- Driven arm of a small teaching robot; it swings at up to 390°/s, so its mass counts.
- Datum: shoulder axis; x toward the elbow; angles run counter-clockwise, seen from the hub's side.
- Drive hub on one face: flange 50.8, pilot 25 by 2.8, three M4 on a 38 circle at 60°, 180° and 300°, a 4 mm dowel on the same circle at 0°.
- Elbow axis parallel, at x = 200. Two ball bearings, 19 outside and 5 wide with 21 by 1 flanges, take a shaft whose shoulders are 21.05 apart.
- Counterweight: 0.87 kg on an M8 stud, at 202.5°, its 14 mm neck seated 24.3 from the axis. The stud must not work loose.
- Loads: 6.3 N m drive peak; a 150 N hand sideways at the elbow, or on the counterweight 115 from the axis.
- Visible to students, handled often.
- Yearly need: 30.

Low mass and two parallel axes decide this part. It is milled from 19.05 mm 6061 flat bar, with hub pilot, dowel hole and elbow bore cut in one set-up. The bar's thickness plus two 1 mm flanges gives the elbow's 21.05 mm. Red anodising protects it from hands.

A 9.5 mm slot from top to bottom, between x = 29 and 175, removes about 70 g and leaves two webs 4.8 mm thick. At peak torque they see 6,300 / 578 = 11 MPa. A 150 N sideways pull is harder: 75 N × 73 mm bends each web with 76 MPa, plus 11 MPa of tension, still well under the alloy's yield of some 275 MPa. Sharp rims won't do for an arm that is handled often, so the slot's are broken by 0.5 mm all round before anodising.

The round hub end is cut flat 24.3 mm from the axis. That flat is 14.8 mm wide and seats the 14 mm neck. An M4 set screw in the outer face locks the stud. A 150 N hand on the counterweight tips its neck with 150 N × 91 mm = 13.6 N m, which would bend a loosely fitted stud with over 400 MPa. So the counterweight is tightened to 12 N m, with threadlocker: that presses the neck on with some 7.5 kN and keeps it seated up to 7.5 kN × 2.3 mm = 17 N m. The 36 mm elbow boss leaves 8.5 mm around the bearings.

The model, in CadQuery:

```python
"""Upper arm."""

import math
import cadquery as cq

ARM_LENGTH = 200
ARM_THICK = 19.05
ARM_HUB_D = 50.8
ELBOW_D = 36
ARM_BLEND = 5
ARM_SLOT = (29, 175, 9.5)  # from, to and width
ARM_SCREW_CIRCLE = 38
HUB_PILOT = (25, 3)
HUB_TURN = 60  # the first of the hub's three screws, in degrees from x
HUB_DOWEL = (4, 12, 7)  # diameter, length and its hole's depth in the arm: pressed half in, on the screws' circle toward the elbow
EDGE = 0.5  # broken edges and lead-ins
WEIGHT_CRANK = 22.5
STEM_SEAT = 24.3
STEM_STUD = (8, 25)  # steel, half in the arm and half in the stem
STEM_STUD_DEPTH = 17
STEM_SET_SCREW = (4, 5)  # in the arm's outer face, on the screws' circle: it locks the stud
CROSS_BEARING = (10, 19, 5)  # F6800
PRESS = 0.02  # a seat for a dowel or key is this much under size
BEARING_PRESS = 0.01


def polar(radius, angle):
    return radius * math.cos(math.radians(angle)), radius * math.sin(math.radians(angle))


def turned(*points):
    """A solid of revolution about z, from its half section (radius, z)."""
    return cq.Workplane("XZ").polyline(points).close().revolve(360, (0, 0), (0, 1))


def bore(d, z0, z1, lead0=EDGE, lead1=EDGE):
    """The room of a bore along z, with a lead-in at each end that is given one."""
    r = d / 2
    low = [(r + lead0, z0), (r, z0 + lead0)] if lead0 else [(r, z0)]
    high = [(r, z1 - lead1), (r + lead1, z1)] if lead1 else [(r, z1)]
    return turned((0, z0), *low, *high, (0, z1))


half = ARM_THICK / 2


def arm_blank():
    hub = cq.Workplane("XY").circle(ARM_HUB_D / 2).extrude(half, both=True)
    elbow = cq.Workplane("XY").center(ARM_LENGTH, 0).circle(ELBOW_D / 2).extrude(half, both=True)
    beam = cq.Workplane("XY").center(ARM_LENGTH / 2, 0).rect(ARM_LENGTH, ARM_THICK).extrude(half, both=True)
    seat = (  # seat of the counterweight
        cq.Workplane("XY")
        .center(STEM_SEAT + ARM_HUB_D / 2, 0)
        .rect(ARM_HUB_D, ARM_HUB_D)
        .extrude(ARM_THICK, both=True)
        .rotate((0, 0, 0), (0, 0, 1), 180 + WEIGHT_CRANK)
    )
    return (
        hub.union(beam)
        .union(elbow)
        .edges("|Z")
        .filter(lambda e: abs(abs(e.Center().y) - half) < 0.01)
        .fillet(ARM_BLEND)
        .cut(seat)
    )


arm = arm_blank().faces("|Z").edges().chamfer(EDGE)

slot = (
    cq.Workplane("XZ")
    .center((ARM_SLOT[0] + ARM_SLOT[1]) / 2, 0)
    .slot2D(ARM_SLOT[1] - ARM_SLOT[0], ARM_SLOT[2])
    .extrude(ARM_HUB_D, both=True)
)
slot_rims = cq.selectors.BoxSelector(
    (ARM_SLOT[0] - 1, -half - 1, -ARM_SLOT[2] / 2 - 1),
    (ARM_SLOT[1] + 1, half + 1, ARM_SLOT[2] / 2 + 1),
    boundingbox=True,
)
arm = arm.cut(slot).faces("|Y").edges(slot_rims).chamfer(EDGE)  # the slot's rims, which hands meet

arm = arm.cut(bore(CROSS_BEARING[1] - BEARING_PRESS, -half, half, 0.3, 0.3).translate((ARM_LENGTH, 0, 0)))
arm = arm.cut(bore(HUB_PILOT[0], half - HUB_PILOT[1], half, lead0=0))

screws = (
    cq.Workplane("XY")
    .polarArray(ARM_SCREW_CIRCLE / 2, HUB_TURN, 360, 3)
    .circle(4 / 2)
    .extrude(ARM_THICK, both=True)
)
arm = arm.cut(screws)
arm = arm.cut(bore(HUB_DOWEL[0] - PRESS, -HUB_DOWEL[2], 0, 0, 0.3).translate((ARM_SCREW_CIRCLE / 2, 0, half)))

stud_plane = cq.Plane(
    origin=(*polar(STEM_SEAT, 180 + WEIGHT_CRANK), 0),
    xDir=(0, 0, 1),
    normal=(*polar(1, WEIGHT_CRANK), 0),
)
arm = arm.cut(cq.Workplane(stud_plane).circle(STEM_STUD[0] / 2).extrude(STEM_STUD_DEPTH))

set_screw = (
    cq.Workplane("XY")
    .center(*polar(ARM_SCREW_CIRCLE / 2, 180 + WEIGHT_CRANK))
    .circle(STEM_SET_SCREW[0] / 2)
    .extrude(-half)
)
arm = arm.cut(set_screw)

result = arm
```
